Under each rear motor of a spraying drone a disc spins at up to 15,000 rpm and throws liquid off its rim; this part holds the disc's motor and feeds it. Heights are from its lower end, radii from the spindle. The motor, 37.8 mm across, 70 long and rated 500 W, stands 22 mm up, held by two M3 screws from below at 10 mm radius; its 8 mm spindle passes down to the disc. Liquid arrives through an M10 x 1 hose nipple in the side and must drop into the disc's well, which is open inside 19 mm radius. A support plate lies 150 mm up, with four M3 screws on a 51 mm circle and the motor's lead in the middle. Spray and wash water run in from above. 1,000 a year.

Nearly everything here is round and shares the spindle's axis, so I turn it from 6061-T6 bar; the metal also carries heat away from the motor.

The body is 48 mm across, with a 60 mm flange on top for the plate's screws. The bore is 38 mm for the first 22 mm above the motor's seat, which centres the motor, and 45 mm above that, which saves mass and leaves room round it.

The 22 mm below the motor stay solid, because this floor is also the feed. The nipple screws in from the side, 11 mm up, and its thread meets a 7 mm hole that drops at 10.5 mm radius, well inside the disc's well. The spindle's hole is 8.5 mm.

Water that runs in from above collects at the foot of the wide bore, so a 4 mm hole lets it out there, on the side away from the nipple. The small holes are drilled in a jig, and the part is powder-coated, with the 38 mm bore, the motor's seat and the threads masked: powder lies 0.06 to 0.1 mm thick, and on both sides of the bore it would take most or all of the motor's 0.2 mm of play.

CAD program (FreeCAD, mm):

```python
"""Atomizer stem, about the spindle's axis, z up; its lower end is at z = -278.
STEM_BOLTS alone count x from an axis 10 mm away, toward the nipple."""

import math
import FreeCAD as App
import Part
from FreeCAD import Vector

X = Vector(1, 0, 0)
Z = Vector(0, 0, 1)
BOTH = (1, -1)
PITCH = {3: 0.5, 4: 0.7, 5: 0.8, 6: 1, 8: 1.25, 10: 1}  # M10 x 1 is for hose fittings
WEEP_D = 4
STEM_X = -10
STEM_D = 48
STEM_TOP = -128
STEM_END = -278
STEM_FLOOR = 22
STEM_PCD = 51


def polar(r, a):
    return r * math.cos(math.radians(a)), r * math.sin(math.radians(a))


def spun(profile):
    """Corners (r, z), turned about z."""
    points = [Vector(r, 0, z) for r, z in profile]
    return Part.Face(Part.makePolygon(points + points[:1])).revolve(Vector(0, 0, 0), Z, 360)


def bored(at, along, d, depth, kind="through"):
    """What a drill or tap takes away; kind: through, drilled (blind), blind (tapped)."""
    if kind == "through":
        return Part.makeCylinder(d / 2, depth + 1, at - along * 0.5, along)
    if kind == "blind":
        core, deep = (d - PITCH[d]) / 2, depth + 3 * PITCH[d]
        tool = spun([(0, -0.5), (d / 2, -0.5), (d / 2, depth), (core, depth), (core, deep), (0, deep + 0.6 * core)])
    else:
        tool = spun([(0, -0.5), (d / 2, -0.5), (d / 2, depth), (0, depth + 0.3 * d)])
    return tool.transformed(App.Placement(at, App.Rotation(Z, along)).toMatrix())


STEM_BOLTS = [(STEM_X + polar(STEM_PCD / 2, a)[0], polar(STEM_PCD / 2, a)[1]) for a in (45, 135, 225, 315)]
STEM_BORE = 38
SPINDLE_D = 8
FEED_R = 10.5
FEED_Z = STEM_END + 11
STEM_MOUTH, STEM_LAND = 45, STEM_END + STEM_FLOOR + 22  # the bore is wider above the motor's seat
STEM = [(SPINDLE_D / 2 + 0.25, STEM_END), (STEM_D / 2 - 2, STEM_END), (STEM_D / 2, STEM_END + 2), (STEM_D / 2, STEM_TOP - 12),
        (30, STEM_TOP - 9), (30, STEM_TOP), (STEM_MOUTH / 2 + 0.3, STEM_TOP), (STEM_MOUTH / 2, STEM_TOP - 0.3),
        (STEM_MOUTH / 2, STEM_LAND + 4), (STEM_BORE / 2, STEM_LAND), (STEM_BORE / 2, STEM_END + STEM_FLOOR),
        (SPINDLE_D / 2 + 0.25, STEM_END + STEM_FLOOR)]
STEM_HOLES = [bored(Vector(x - STEM_X, y, STEM_TOP), Z * -1, 3, 7, "blind") for x, y in STEM_BOLTS]
STEM_HOLES += [bored(Vector(0, s * 10, STEM_END), Z, 3.4, STEM_FLOOR) for s in BOTH]
STEM_HOLES += [bored(Vector(STEM_D / 2, 0, FEED_Z), X * -1, 10, 11.5, "blind"),
               bored(Vector(FEED_R, 0, STEM_END), Z, 7, 11, "drilled")]
STEM_HOLES += [bored(Vector(-STEM_D / 2, 0, STEM_LAND + 1), X, WEEP_D, (STEM_D - STEM_BORE) / 2 + 1)]  # what runs in from above drains at the foot of the wide bore

result = spun(STEM).cut(STEM_HOLES).removeSplitter()
Part.show(result)
```
